The rear shell of a drone camera is yours to design. Datum: the seam with the front body, on the lens axis, distances rearward in mm. The body's edge there is an 80 × 80 square with 15 mm cut off each corner, 1.6 mm thick. It has four M2 threads at x ±19, z ±35.5. The camera tilts about a horizontal axis 46 mm ahead of the seam, and the gimbal's fork passes behind it: nothing may reach further than 67.8 mm from that axis. A steel balance plate, 60 × 56 × 4 with 10 mm corners, must be bonded inside, as far back as possible. The electronics give off about 9.5 W. The camera works in rain and sun up to 50 °C. We build 20,000 a year.

Heat and balance set this part. Aluminium spreads the 9.5 W, and die casting forms shell, ribs and screw seats in one piece; A380 fills thin walls well.

The shell is 10 mm deep, which puts the balance plate near the rear limit. A plain box of that depth would sweep √(56² + 40²) = 68.8 mm about the tilt axis and strike the fork. So the last 6 mm slope inward by about 6 mm on every side, and the corner passes at √(56² + 34²) = 65.5 mm. The flat inside still holds the 60 × 56 mm plate.

Nine ribs, 2 mm wide and 1.5 mm high, add cooling area outside. They are 44 mm long, so their ends also stay inside the sweep. Four 7.8 mm bosses carry the screws, whose heads sink to within 2 mm of the seam, so short M2 screws reach the body. All walls and holes have draft, and nothing is machined.

A dry seam would not keep out rain: cast metal meets cast metal there, and water could creep in along the edge and through the four screw holes. So at assembly a 1 mm bead of neutral-cure silicone runs unbroken round the 1.6 mm edge, and round each screw hole on the end of its boss. Spread over the edge, it fills a gap of up to π/4 × 1² / 1.6 = 0.5 mm, so the seam can stay as cast. The screws are tightened while the silicone is wet. Whoever opens the camera cuts the bead, and lays a new one.

CAD program (build123d, mm):

```python
"""Camera back. Origin on the tilt axis, 46 mm ahead of the seam; Y points forward along the lens, Z up."""

import math
from build123d import *

DRAFT = 1.0
CAMERA_SIZE = (80, 80)
CAMERA_SEAM = -46
CAMERA_BACK = -56
CAMERA_SCREWS = [(x, z) for x in (-19, 19) for z in (-35.5, 35.5)]
CUT, ASIDE = Mode.SUBTRACT, Mode.PRIVATE


def outline(*corners):
    """A closed sketch through corners (u, v) or (u, v, radius)."""
    with BuildSketch(mode=ASIDE) as sketch:
        Polygon(*[c[:2] for c in corners], align=None)
        for u, v, *radius in corners:
            if radius and radius[0]:
                fillet(sketch.vertices().sort_by_distance((u, v, 0))[0], radius[0])
    return sketch.face()


def symmetric(*half):
    """A closed sketch from the corners of its right half."""
    return outline(*half, *[(-c[0], *c[1:]) for c in reversed(half)])


def slab(width, height, radius=0, at=(0, 0), turn=0):
    with BuildSketch(mode=ASIDE) as sketch:
        with Locations(at):
            RectangleRounded(width, height, radius, turn) if radius else Rectangle(width, height, turn)
    return sketch.face()


def disc(diameter, at=(0, 0)):
    return Face(Wire.make_circle(diameter / 2, Plane((*at, 0))))


def discs(diameter, places):
    return [disc(diameter, at) for at in places]


def across(axis, level):
    """The sketch plane across an axis. Its u and v are y and z across x, x and z across y, x and y across z."""
    return {"x": Plane.YZ.offset(level), "y": Plane.XZ.offset(-level), "z": Plane.XY.offset(level)}[axis].location


def feature(solids, mode):
    if mode != ASIDE:
        add(solids, mode=mode)
    return solids[0] if len(solids) == 1 else Compound(solids)


def pad(sketches, axis, start, end, draft=DRAFT, at=Location(), mode=Mode.ADD):
    """Extrudes sketches along an axis. They have their size at the start, and narrow by the draft toward the end."""
    rise = (start - end) if axis == "y" else (end - start)
    solids = []
    for sketch in sketches if isinstance(sketches, list) else [sketches]:
        solid = extrude(sketch, abs(rise), dir=(0, 0, math.copysign(1, rise)), mode=ASIDE).solid()
        if draft:
            walls = [face for face in solid.faces() if face.bounding_box().size.Z > abs(rise) / 2]
            solid = solid.draft(walls, Plane.XY if rise > 0 else Plane.XY.reverse(), draft)
        solids.append(at * across(axis, start) * solid)
    return feature(solids, mode)


def pocket(sketches, axis, start, end, draft=DRAFT, at=Location()):
    return pad(sketches, axis, start, end, draft, at, CUT)


def blend(axis, *sections, at=Location(), mode=Mode.ADD):
    """A ruled loft through (level, sketch) sections with like edges; flat walls stay flat."""
    ends = [at * across(axis, level) * sketch for level, sketch in sections]
    rims = [[edge for edge in face.outer_wire().order_edges()] for face in ends]
    faces = [ends[0], ends[-1]]
    for low, high in zip(rims, rims[1:]):
        turns = [high[k:] + high[:k] for k in range(len(high))]
        high = min(turns, key=lambda turn: sum(((a % 0.5) - (b % 0.5)).length for a, b in zip(low, turn)))
        for a, b in zip(low, high):
            flat = a.geom_type == GeomType.LINE and (a % 0).cross(b % 0).length < 1e-9
            faces.append(Face(Wire.make_polygon([a @ 0, a @ 1, b @ 1, b @ 0])) if flat else Face.make_surface_from_curves(a, b))
    solid = Solid(Shell(faces)).fix()
    return feature([solid], mode)


def camera_section(inset=0.0):
    x, z, c = CAMERA_SIZE[0] / 2 - inset, CAMERA_SIZE[1] / 2 - inset, 15 - inset * 0.55
    return symmetric((x - c, z, 4), (x, z - c, 4), (x, c - z, 4), (x - c, -z, 4))


CAMERA_WALL = 1.6

# At assembly, a 1 mm bead of neutral-cure silicone seals the seam's edge and the bosses' ends round their holes
with BuildPart() as back:
    blend("y", (CAMERA_SEAM, camera_section()), (CAMERA_SEAM - 4, camera_section(0.2)), (CAMERA_BACK, camera_section(6)))
    blend("y", (CAMERA_SEAM, camera_section(CAMERA_WALL)), (CAMERA_SEAM - 3.4, camera_section(CAMERA_WALL + 0.2)), (CAMERA_BACK + CAMERA_WALL, camera_section(6.7)), mode=CUT)
    add([solid & blend("y", (CAMERA_SEAM, camera_section(0.8)), (CAMERA_SEAM - 3.7, camera_section(1)), (CAMERA_BACK + 0.8, camera_section(6.3)), mode=ASIDE)
         for solid in pad(discs(7.8, CAMERA_SCREWS), "y", CAMERA_BACK, CAMERA_SEAM, 2, mode=ASIDE).solids()])
    pad([slab(2, 44, 0.9, (x, 0)) for x in range(-24, 25, 6)], "y", CAMERA_BACK, CAMERA_BACK - 1.5, 5)  # cooling ribs
    pocket(discs(4.8, CAMERA_SCREWS), "y", CAMERA_BACK, CAMERA_SEAM - 2, 2)
    pocket(discs(2.5, CAMERA_SCREWS), "y", CAMERA_SEAM - 2, CAMERA_SEAM, 2)

result = back.part
```
